Between a damper's rod and the crank of a prosthetic knee sits an eye that carries the push of up to 9.0 kN. A lined bush, 10 mm outside and 12 mm long, is pressed into it and turns on the crank's pin, and the eye swings through about 130° there. The crank's slot is 12.4 mm wide and its front end lies 11.4 mm ahead of the pin's axis. Measured from that axis, the rod's end face is 12 mm down; the rod is 8 mm thick and has an M5 hole tapped 8.3 mm deep. The place is open to damp. Yearly number: 3,000.

Pushing is the load that counts, so the rod's end bears on a flat neck and the thread only holds the two together. The neck is 11 mm wide, more than the rod, and leaves 7 mm of solid steel under the bush, which is therefore backed all round. The rod's end ring of about 25 mm² presses on it with some 360 MPa; stainless steel 420 tempered to 800 takes that and resists damp.

The eye is 17 mm round, which leaves 3.5 mm beside the bush and 2.9 mm to the end of the slot. At 12 mm wide it has 0.2 mm of play on each side. The bore is reamed to 10 mm with a lead-in for pressing.

The profile is milled with a lug, which is then turned to the M5 stud, 7 mm long with a relief at its root. The flat sides also take a spanner.

CAD program (CadQuery, mm):

```python
"""Rod eye. Its stud screws into the rod, whose end thrusts on its solid neck, so that the bush is backed all round."""

import math
import cadquery as cq

LEAD_IN = 0.4
RELIEF_W, RELIEF_DEPTH = 2, 0.75  # thread relief for a pitch of 1
BUSH_OD = 10
EYE_D, EYE_W, EYE_NECK, EYE_NECK_W, EYE_STUD = 17, 12, 12, 11, (5, 7, 0.8)  # stud: thread, length, pitch


def polar(radius, angle, centre=(0, 0)):
    return centre[0] + radius * math.cos(math.radians(angle)), centre[1] + radius * math.sin(math.radians(angle))


def touching(radius, point, turn):
    """Where a line from the point touches a circle round the origin."""
    return polar(radius, math.degrees(math.atan2(point[1], point[0]) + turn * math.acos(radius / math.hypot(*point))))


def eye_outline():
    left, right = (-EYE_NECK_W / 2, -EYE_NECK), (EYE_NECK_W / 2, -EYE_NECK)
    start, end = touching(EYE_D / 2, left, -1), touching(EYE_D / 2, right, 1)
    return (
        cq.Workplane("XZ")
        .moveTo(*start)
        .lineTo(*left)
        .lineTo(*right)
        .lineTo(*end)
        .threePointArc((0, EYE_D / 2), start)
        .close()
    )


def eye_stud():
    d, length, pitch = EYE_STUD
    r, neck, tip, relief = d / 2, d / 2 - RELIEF_DEPTH * pitch, -EYE_NECK - length, -EYE_NECK - RELIEF_W * pitch
    return (
        cq.Workplane("XZ")
        .polyline([(0, tip), (neck, tip), (r, tip + r - neck), (r, relief), (neck, relief), (neck, -EYE_NECK), (0, -EYE_NECK)])
        .close()
        .revolve(360, (0, 0), (0, 1))
    )


eye = eye_outline().extrude(EYE_W / 2, both=True).union(eye_stud())

result = eye.copyWorkplane(cq.Workplane("XZ", origin=(0, -EYE_W / 2, 0))).cskHole(BUSH_OD, BUSH_OD + 2 * LEAD_IN, 90)
```
